When a drone's cargo drawer is pushed home, its two front corners must stop against the ends of its slide rails. Design the corner piece. Dimensions start at the corner of the tray's floor: back from its front edge, inboard or outboard from its side edge.
- The floor is 3 mm aluminium, with 3.4 mm holes 10 back at 5, 19 and 33 inboard, and 44 back at 5 inboard.
- The rail's end face is 56 back. It reaches from 5 inboard to 15 outboard and is 16 high, centred on the floor's thickness.
- A beam under the floor starts 26 back; its outer face is 12 inboard.
- A loaded drawer of about 33 kg is pushed home by hand, many times a day.
- The floor's sharp corner must be covered.
- Used outdoors, left and right; 120 a year.

The stop has to meet the rail squarely, so the block is 16 mm high like the rail and reaches out to the same 15 mm. A 3.2 mm slot takes the floor's corner at mid-height. The push then goes straight along the floor's plane and doesn't tilt the block. Sintering can leave the slot 0.1 to 0.2 mm tight, and one no higher than the floor is thick would jam or not go on. At 3.2 mm even the tightest still has the floor's 3 mm, and can be pushed on.

In plan it is an L. One leg runs back along the side to the rail's end; the other covers the front edge for 41 mm and ends 4 mm ahead of the beam. The side leg passes the beam with 1 mm to spare. In front, 1.8 mm of nylon covers the floor's edge.

Four M3 screws pass through block and floor into nuts, so no thread in plastic takes the knocks.

The block is alike above and below. Turned over, it fits the other side, so there is only one part to stock. PA12 is tough and doesn't mar the rail, and sintering forms the slot without a tool.

CAD program (CadQuery, mm):

```python
"""Tray bumper. Caps a front corner of the tray and meets the rail's end. Alike above and below, so that it serves both sides.

x is measured outboard from the drone's middle, y toward its back: the floor's corner is at x = 178, y = -236, and z = 0 is the middle of the floor's thickness.
The runner is the beam under the floor.
"""

import cadquery as cq

CLEAR = {2.2: 2.5, 2.5: 2.9, 3: 3.4, 4: 4.5}  # clearance holes
RAIL_X = 183
RAIL_W = 20
RAIL_H = 16
RAIL_YS = (-180, 228)
TRAY_T, TRAY_X, TRAY_YS = 3, 178, (-236, 266)
RUNNER_X = 163
RUNNER_T = 6
BUMPER_X, BUMPER_SCREWS = 137, [(145, -226), (159, -226), (173, -226), (173, -192)]


def block(x0, x1, y0, y1, z0, z1):
    return cq.Workplane("XY").box(x1 - x0, y1 - y0, z1 - z0, centered=False).translate((x0, y0, z0))


y0, inside, out = TRAY_YS[0] - 2, RUNNER_X + RUNNER_T / 2 + 1, RAIL_X + RAIL_W / 2
part = (
    cq.Workplane("XY")
    .polyline([(BUMPER_X, y0), (out, y0), (out, RAIL_YS[0]), (inside, RAIL_YS[0]), (inside, y0 + 24), (BUMPER_X, y0 + 24)])
    .close()
    .extrude(RAIL_H / 2, both=True)
    .edges("|Z")
    .fillet(2)
    .cut(block(BUMPER_X, TRAY_X + 0.2, TRAY_YS[0] - 0.2, RAIL_YS[0], -TRAY_T / 2 - 0.1, TRAY_T / 2 + 0.1))  # sintering can leave the slot up to 0.2 tight
    .faces(">Z")
    .workplane(origin=(0, 0, 0))
    .pushPoints(BUMPER_SCREWS)
    .hole(CLEAR[3])
)

result = part
```
